On each side of a track's carriage, two grooved rollers run on a fixed 12 mm shaft. This part joins them to the carriage plate. 120 a year.

Datum: midway between the rollers' axes, at the shaft's height; x along the track, y away from the shaft, z up.
- Rollers: 42 mm diameter, 19 wide, axes vertical at x ±52.
- Their pins: 18 mm head above, 10 mm journal below, M8 nut 13 mm across flats. Pins on one side of the carriage are eccentric and are turned from above.
- Shaft at y −25; its support reaches y −23.8, z ±7.3.
- Carriage plate: top at z −21, with M5 clearance holes at (±38, 15.5) and (±11, −17.5), and 5 mm dowel holes at (±38, −17.5). Under the eccentric pins it also has 20 mm holes at (±52, 0), through which a socket spanner reaches their nuts.
- Loads per roller: 1,000 N along +y, steady, and up to 700 N along z.
- In a crash, 1.4 kN on an end at y −22.5, z 16.
- End covers must be screwed on.
- On one side of the carriage, fixed limit switches sense the housing's top. Their undersides are at z 23, from y −34.5 to −19.5, and they see aluminium up to 4 mm away.

The rollers need a channel that is open toward the shaft and the same along its whole length, so I extrude it in 6063 and saw it to 162 mm. Only holes are left to machine.

The section is 57 × 42 mm with a 22 mm channel, which leaves 1.5 mm below each 19 mm roller for a shim and 1.5 mm above it for the pin's head. The 10 mm flanges hold each pin on both sides of its roller, and the upper one backs the crash point. The back wall is 6.5 mm, but only 3 mm behind its two slots for cover strips.

From above, each pin has an 18 mm bore, with a 23 mm seat for a plug over it. The journal has a 10 mm bore, and the nut sinks into a 20 mm pocket so that the underside stays flat.

Two rollers push the housing outward with 2 kN. Two dowels take it, at 1,000 / (5 × 6) = 33 MPa on the aluminium. The four M5 threads keep the housing from tipping about its outer edge, with the load along z at its worst: 2,000 × 21 + 1,400 × 53.5 = 117 N m, or about 1.2 kN on each inner screw.

CAD program (FreeCAD, mm):

```python
"""Roller housing."""

import FreeCAD as App
import Part
from FreeCAD import Vector

PITCH = {2.5: 0.45, 3: 0.5, 4: 0.7, 5: 0.8, 6: 1, 8: 1.25, 12: 1.75}
DOWN = Vector(0, 0, -1)
GRID = 21  # pitch of the profiles' slots
CHORD_R = 2
SLOT_W = 5
ROLLER_X = 52
UNIT_L, UNIT_H, UNIT_IN, UNIT_OUT, UNIT_ROOM, UNIT_BACK = 162, 2 * GRID, -28.5, 28.5, 22, 22  # roller housing, from the rollers' axes
UNIT_SCREWS, UNIT_DOWELS, UNIT_DOWEL_DEPTH = [(-38, 15.5), (38, 15.5), (-11, -17.5), (11, -17.5)], [(-38, -17.5), (38, -17.5)], 6.5
UNIT_SLOT = (1.2, 3.5, 8)  # lip, depth and width of the cover slots in its back
COVER_SCREWS = [(-12, 16), (-12, -16), (25, 0)]
PIN_HEAD = 18
PIN_JOURNAL = 10
PIN_TOP = 18
PIN_NUT_Z = -16.5
NUT_POCKET = 20
PLUG_D = 23
COVER_THREAD = 6.5
DOWEL = 5


def bore(d, depth, at, way=DOWN):
    return Part.makeCylinder(d / 2, depth, at, way)


def tapped(m, depth, at, way=DOWN):
    """A blind thread, with its core drilled two pitches deeper."""
    return [bore(m, depth, at, way), bore(m - PITCH[m], depth + 2 * PITCH[m], at, way)]


def bar(y, z, width, height, r=0):
    """A bar along the whole housing, centred on y and z, its long edges rounded."""
    box = Part.makeBox(UNIT_L, width, height, Vector(-UNIT_L / 2, y - width / 2, z - height / 2))
    if r:
        box = box.makeFillet(r, [e for e in box.Edges if e.BoundBox.XLength > UNIT_L / 2])
    return box


def roller_housing_profile():
    body = bar(0, 0, UNIT_OUT - UNIT_IN, UNIT_H, CHORD_R)
    cuts = [bar(UNIT_IN, 0, 2 * (UNIT_BACK - UNIT_IN), UNIT_ROOM, 1)]
    lip, depth, width = UNIT_SLOT
    for z in (GRID / 2, -GRID / 2):
        cuts.append(bar(UNIT_OUT, z, 2 * depth, SLOT_W))
        cuts.append(bar(UNIT_OUT - (lip + depth) / 2, z, depth - lip, width, 0.8))
    for y in (-GRID / 4, 3 * GRID / 4):  # marking grooves
        cuts.append(Part.makeCylinder(0.6, UNIT_L, Vector(-UNIT_L / 2, y, UNIT_H / 2), Vector(1, 0, 0)))
    return body.cut(cuts).removeSplitter()


housing = roller_housing_profile()

bores = []
for x in (-ROLLER_X, ROLLER_X):
    top = Vector(x, 0, UNIT_H / 2)
    bores.append(bore(PLUG_D, UNIT_H / 2 - PIN_TOP, top))
    bores.append(bore(PIN_HEAD, UNIT_H / 2, top))
    bores.append(bore(PIN_JOURNAL, UNIT_H, top))
    bores.append(bore(NUT_POCKET, UNIT_H, Vector(x, 0, PIN_NUT_Z)))
for x, y in UNIT_SCREWS:
    bores.append(bore(5, UNIT_H, Vector(x, y, 0)))
for x, y in UNIT_DOWELS:
    bores.append(bore(DOWEL, UNIT_DOWEL_DEPTH, Vector(x, y, -UNIT_H / 2), Vector(0, 0, 1)))
for end in (-1, 1):
    for y, z in COVER_SCREWS:
        bores += tapped(3, COVER_THREAD, Vector(end * UNIT_L / 2, y, z), Vector(-end, 0, 0))

for tool in bores:
    housing = housing.cut(tool)

result = housing.removeSplitter()
Part.show(result)
```
